- Ties together the two struts that carry a robot's front track idlers, and carries a laser scanner. One per robot, 12 a year.
- Datum: midway between the struts, level with their flat top faces.
- Struts: each 16 mm thick, centred 124 mm left and right. Each has two M5 threads in its top, 19 mm ahead of and behind the datum line. The flat ends 26.5 mm ahead of that line, where a 3 mm fillet leads up to the idler's boss.
- Each strut slides forward and up, at 30°, when its belt is tensioned; allow 2 mm fore and aft, separately.
- Scanner: 50 mm square, 160 g, centred, with M3 threads underneath at two opposite corners of a 40 mm square.
- The belts begin 144 mm from the middle.
- Load: 600 N sideways on either strut. Mud, rain and knocks.

A sideways knock on one strut must reach the other, and the pair must not rack. A flat bar across both does this, with two screws at each end, 38 mm apart.

It is 6061-T6 flat bar, 10 mm thick and 264 mm long, so it ends flush with the struts' outer faces and 12 mm short of the belts. The 54 mm width gives the scanner's base 2 mm of margin front and back.

The four strut holes are slots, 5.5 mm wide, with 2 mm of travel each way. The slots thus let one belt be tensioned without dragging the other strut along; the bar then tilts, by 2.3 mm over its span at most. A square front edge would prevent the full travel: with a strut 2 mm back, the edge would lie 2.5 mm into the fillet ahead of the flat, and ride up by 1.3 mm. The bar's lower front edge therefore has a 2.5 mm chamfer at 45° over the whole length, milled from underneath in the same clamping as the rest. With the strut 2 mm back, the chamfer begins where the fillet does, and clears it. The bar must go on with this edge down and forward. Two 3.4 mm holes take the scanner's screws from below. Slots, holes and the 3 mm corner radii are all milled through from one face.

CAD program (FreeCAD, mm):

```python
"""Nose bar."""

import FreeCAD as App
import Part
from FreeCAD import Vector

CLEAR = {2.5: 2.9, 3: 3.4, 4: 4.5, 5: 5.5, 6: 6.6, 8: 9}
SIDES = (-1, 1)
STRUT_T = 16
BAR_X = -405
BAR_W = 54
BAR_T = 10
BAR_BOLT = 19
BAR_PLAY = 2
BAR_CHAMFER = 2.5  # clears the struts' fillets over the whole play
TUB_Y = 132
X, Y, Z = Vector(1, 0, 0), Vector(0, 1, 0), Vector(0, 0, 1)


def slot(x, y, play, r, depth):
    """A slot along x, with play each way from its middle."""
    a, b = x - play, x + play
    edges = [
        Part.LineSegment(Vector(a, y - r, 0), Vector(b, y - r, 0)).toShape(),
        Part.Arc(Vector(b, y - r, 0), Vector(b + r, y, 0), Vector(b, y + r, 0)).toShape(),
        Part.LineSegment(Vector(b, y + r, 0), Vector(a, y + r, 0)).toShape(),
        Part.Arc(Vector(a, y + r, 0), Vector(a - r, y, 0), Vector(a, y - r, 0)).toShape(),
    ]
    return Part.Face(Part.Wire(edges)).extrude(Z * depth)


BAR_BOLTS_X = [BAR_X + k * BAR_BOLT for k in SIDES]
BAR_BOLTS = [(x - BAR_X, s * (TUB_Y - STRUT_T / 2)) for x in BAR_BOLTS_X for s in SIDES]
LIDAR_BOLTS = [(-20, -20), (20, 20)]  # two M3 on the scanner's 40 mm square


def make_nose_bar():
    """It braces the struts; its slots let each belt be tensioned by itself. Its front is at -x."""
    front = -BAR_W / 2
    bar = Part.makeBox(BAR_W, 2 * TUB_Y, BAR_T, Vector(front, -TUB_Y, 0))
    bar = bar.makeFillet(3, [e for e in bar.Edges if e.BoundBox.ZLength > BAR_T / 2])

    y0 = -TUB_Y - 1
    corners = [
        Vector(front - 1, y0, -1),
        Vector(front + BAR_CHAMFER + 1, y0, -1),
        Vector(front - 1, y0, BAR_CHAMFER + 1),
    ]
    chamfer = Part.Face(Part.makePolygon(corners + corners[:1])).extrude(Y * (2 * TUB_Y + 2))
    bar = bar.cut(chamfer)

    for x, y in BAR_BOLTS:
        bar = bar.cut(slot(x, y, BAR_PLAY, CLEAR[5] / 2, BAR_T))
    for x, y in LIDAR_BOLTS:
        bar = bar.cut(Part.makeCylinder(CLEAR[3] / 2, BAR_T, Vector(x, y, 0)))
    return bar.removeSplitter()


result = make_nose_bar()
Part.show(result)
```
